The turret's gun is a mock: four barrels in a ring, like a rotary gun, that must plainly be unable to fire. Design the barrel cluster as one piece.

It is glued into a round socket whose mouth is the datum. The socket is 18.2 mm in diameter and 6 mm deep. One flat, 7.9 mm from the axis and 135 degrees anticlockwise from vertical, seen from the muzzles, sets the cluster's angle. Behind the socket is a narrower bore of 14.6 mm.

The muzzles may reach up to 75 mm beyond the mouth. They sweep over a desk among students, so allow for a knock of 20 N downwards at the tips, which may land on a single barrel. Keep the piece light, because it is swung to and fro by a small servo. Indoor use only. Quantity: 20 a year.

Slender barrels in bending need layers that run along them, so the cluster is printed lying on support, in solid PLA.

Four barrels of 5 mm stand on a 12.5 mm circle and reach 62 mm. A clamp disc, 20 mm across and 3 mm thick, ties them together 45 mm out. That shortens the free ends to 14 mm. Ahead of it the barrels are 5.5 mm thick. If one takes the whole knock, the stress at the disc is 20 × 14 / (π × 5.5³ / 32) = 17 MPa; shared by four, it is 4 MPa. Solid PLA breaks at about 50 MPa along its layers, and the sharp corner at the disc can double the 17 MPa to 34 MPa, so a barrel that is hit alone should hold. With the disc only 30 mm out, the free ends would be 29 mm long and the stress 20 × 29 / (π × 5.5³ / 32) = 36 MPa, or about 70 MPa with the corner, and a barrel that is hit alone might snap.

Behind the disc the four barrels share the knock. At the spigot each bends with 5 × 45 / 2 / (π × 5³ / 32) = 9 MPa, and the top and bottom ones also take 20 × (62 - 22.5) / 12.5 / (π × 5² / 4) = 3 MPa along their length. That makes 12 MPa, or about 25 MPa with the corner there.

The muzzle bores are 2.8 mm wide and stop after 2 mm, so nothing passes through, and their bottoms show from up to atan(2.8 / 2) = 54 degrees off the axis. Bores 12 mm deep would show their bottoms only to someone who looks in within atan(2.8 / 12) = 13 degrees of the axis; to everyone else the barrels would look open.

The spigot is 17.6 mm in diameter and 6 mm long, which leaves 0.3 mm a side for glue. Its flat lies between two barrels, and a 0.5 mm chamfer leads it into the socket.

CAD program (CadQuery, mm):

```python
"""Barrels. The socket's mouth is z = 0, the muzzles point along +Z, and +X is up."""

import cadquery as cq

LEAD_IN = 0.5
ROOT_D = 21
BREECH_D = 17.6
BREECH_L = 6
BREECH_FLAT = 7.6
BARRELS, BARREL_PCD, BARREL_D, BARREL_L = 4, 12.5, 5, 62
MUZZLE_D, MUZZLE_BORE, MUZZLE_DEEP = 5.5, 2.8, 2  # so shallow that the bores are plainly blind
CLAMP_AT, CLAMP_D, CLAMP_T = 45, 20, 3  # far enough out that one barrel can take the whole knock


def breech_outline(play=0):
    """The barrels' spigot, with a flat between two barrels that clocks them."""
    flat = cq.Location((0, 0, 0), (0, 0, 1), 135) * cq.Location(
        (BREECH_FLAT + play + ROOT_D / 2, 0, 0)
    )
    return (
        cq.Sketch()
        .circle(BREECH_D / 2 + play)
        .push([flat])
        .rect(ROOT_D, ROOT_D, mode="s")
        .reset()
    )


barrels = (
    cq.Workplane("XY")
    .placeSketch(breech_outline())
    .extrude(-BREECH_L)
    .faces("<Z")
    .edges()
    .chamfer(LEAD_IN)
)
barrels = barrels.union(
    cq.Workplane("XY")
    .polarArray(BARREL_PCD / 2, 0, 360, BARRELS)
    .circle(BARREL_D / 2)
    .extrude(CLAMP_AT)
)
clamp = (
    cq.Workplane("XY", origin=(0, 0, CLAMP_AT))
    .circle(CLAMP_D / 2)
    .extrude(CLAMP_T)
    .faces(">Z")
    .edges()
    .chamfer(LEAD_IN)
)
barrels = barrels.union(clamp)

muzzles = cq.Workplane("XY", origin=(0, 0, BARREL_L)).polarArray(
    BARREL_PCD / 2, 0, 360, BARRELS
)
barrels = barrels.union(
    muzzles.circle(MUZZLE_D / 2).extrude(-(BARREL_L - CLAMP_AT - CLAMP_T))
)
bores = (
    cq.Workplane("XY", origin=(0, 0, BARREL_L))
    .polarArray(BARREL_PCD / 2, 0, 360, BARRELS)
    .circle(MUZZLE_BORE / 2)
    .extrude(-MUZZLE_DEEP)
)

result = barrels.cut(bores)
```
